- One of the two short pivots on which a gripper's finger link swings. Two thin switch wires leave the link through it, along its axis.
- Distances run along the pivot from the link's middle plane.
- Link: 3.98 mm hole out to its face at 10; the wires arrive in a slot that reaches 1.1 to each side of the middle.
- Housing: bronze bush, 4.012 mm bore, from 10.05 to 14.05; behind it a floor at 16, where the wires turn off sideways.
- Motion: 60° to and fro, all day.
- Load: up to 600 N across the pivot, in the bush.
- 2,400 a year.

The pivot must be hollow for the wires and still carry 600 N, so the bore is a compromise. At 2.5 mm it passes two thin wires loosely and leaves 0.75 mm of wall. The load acts about 2 mm outside the link's face: 1.2 N m on a section of 5.3 mm³ is some 225 MPa. That is comfortable for 420 stainless at 48 HRC, and the hard ground surface also suits the bronze.

It is 10.5 mm long and sits from 3 to 13.5. That puts 7 mm in the link, pressed, and nearly 3.5 mm in the bush. The inner end stays clear of the wires' slot, and the outer end leaves 2.5 mm before the floor for the wires to bend.

Both mouths of the bore are eased by 0.25 mm, because the wires flex there on every stroke. It is turned and drilled from bar, hardened, then ground outside.

The part in CadQuery (millimetres):

```python
"""Root stub. z = 0 is its inner end, 3 mm from the link's middle plane; z runs outward."""

import cadquery as cq

PIN_D = 4
LEAD_IN = 0.3
STUB_L = 10.5
STUB_BORE = 2.5
STUB_MOUTH = 0.25

stub = (
    cq.Workplane("XY")
    .circle(PIN_D / 2)
    .extrude(STUB_L)
    .edges("%CIRCLE")
    .chamfer(LEAD_IN)
    .faces(">Z")
    .workplane()
    .hole(STUB_BORE)
    .edges("%CIRCLE")
    .edges(cq.selectors.RadiusNthSelector(0))
    .chamfer(STUB_MOUTH)
)

result = stub
```
